Two parallel track plates must be held 40.4 mm apart and in line with each other, because 40 mm rollers run between them with only 0.4 mm of play. At each of eight places a loop, both plates have a facing 12 mm seat, at least 3 mm deep with a 0.5 mm chamfer, and an M6 bolt passes through and clamps them with about 8 kN. Design the piece that stands between them. Parts of a moving chain pass 17 mm from its axis. Everything is splashed with water, and the machine is carried by hand. With two loops a machine, 480 are needed a year.

Distance and alignment can come from one turned piece. Its 18 mm body is 40.4 mm long between two shoulders, and a spigot at each end enters a plate's seat. Both shoulders are cut in one chucking, so the length that sets the rollers' play doesn't depend on re-clamping.

The spigots are 11.85 mm across, which lets eight of them enter a plate together, and 2.5 mm long, so they never touch the 3 mm seats' floors and the shoulders do the clamping. A 0.5 mm chamfer leads them in. The shoulder bears on a ring from 13 to 18 mm, 122 mm², so 8 kN gives 66 MPa, well within 6061-T6, which also keeps the mass down. The bolt passes through a 6.6 mm bore. At 9 mm radius the body is well clear of the chain.

The part in OpenSCAD (millimetres):

```openscad
// Plate spacer.

$fn = 96;

LOAD_ROLLER_D = 40;
CHAIN_ROOM = LOAD_ROLLER_D + 0.4;  // between the plates; the upper one rests on the load rollers
SPACER_D = 18;
SPIGOT_D = 12;  // the spacers' ends locate the plates on each other
SPIGOT_L = 2.5;
SPIGOT_PLAY = 0.15;
LEAD = 0.5;
CLEAR = 6.6;  // M6 clearance hole
eps = 0.01;

// A cylinder with the outer edges of both end faces broken.
module chamfered_cylinder(d, length, size) {
    r = d / 2;
    rotate_extrude()
        polygon([
            [0, 0],
            [r - size, 0],
            [r, size],
            [r, length - size],
            [r - size, length],
            [0, length]
        ]);
}

difference() {
    union() {
        translate([0, 0, -SPIGOT_L])
            chamfered_cylinder(SPIGOT_D - SPIGOT_PLAY, CHAIN_ROOM + 2 * SPIGOT_L, LEAD);
        cylinder(d = SPACER_D, h = CHAIN_ROOM);
    }
    translate([0, 0, -SPIGOT_L - eps])
        cylinder(d = CLEAR, h = CHAIN_ROOM + 2 * SPIGOT_L + 2 * eps);
}
```
